Four of these keep the two electrodes of an electroblotter apart when someone closes it empty: 1,200 a year.

They stand near the corners of the lower electrode, 121 mm from its middle. That electrode is 1 mm titanium with a 3.8 mm hole at each place, on 0.5 mm of silicone over acrylic. The acrylic has a blind 3 mm hole that ends 5.5 mm below the electrode's face. The upper electrode is a flat steel plate that comes down from above with 28 N, which may rest on two spacers only. It sags up to 0.2 mm and must stay at least 1 mm clear of the lower one. The thinnest gel stack is 4 mm, and the spacers must not hold the lid off it.

Buffer is pH 3 to 10, temperature 5 to 50 °C. The parts are wiped clean by hand.

Between two live plates in buffer the spacer must insulate and resist pH 3 to 10. PVC does both, takes glue and turns easily from rod.

The head is 1.5 mm high. Less the 0.2 mm sag it keeps 1.3 mm between the plates, and stays well below a 4 mm stack. At 6 mm across it covers the 3.8 mm hole with 1.1 mm to spare all round. A 1 mm radius lets a cloth pass over it and leaves a 4 mm flat; 14 N on that is 1.1 MPa.

The 2.9 mm stem is 5 mm long and is glued 3.5 mm deep into the acrylic, not to the titanium. It has 0.45 mm of room in the electrode's hole. Over 30 K the acrylic outgrows the titanium by 121 x 61 x 10⁻⁶ x 30 = 0.22 mm there, so the stem stays free.

The part in OpenSCAD (millimetres):

```openscad
// Spacer.

$fn = 96;

GAP = 1.5;  // between the electrodes when the lid lies on the spacers
SPACER_D = 6;
SPACER_EDGE = 1;
SPACER_STEM_D = 2.9;
SPACER_STEM_L = 5;
EDGE = 0.5;

// Half section: the chamfered stem below z = 0, the rounded head above it.
rotate_extrude()
    polygon(concat(
        [
            [0, -SPACER_STEM_L],
            [SPACER_STEM_D / 2 - EDGE, -SPACER_STEM_L],
            [SPACER_STEM_D / 2, -SPACER_STEM_L + EDGE],
            [SPACER_STEM_D / 2, 0],
            [SPACER_D / 2, 0]
        ],
        [for (i = [0 : 24])
            [SPACER_D / 2 - SPACER_EDGE + SPACER_EDGE * cos(i * 90 / 24),
             GAP - SPACER_EDGE + SPACER_EDGE * sin(i * 90 / 24)]],
        [[0, GAP]]
    ));
```
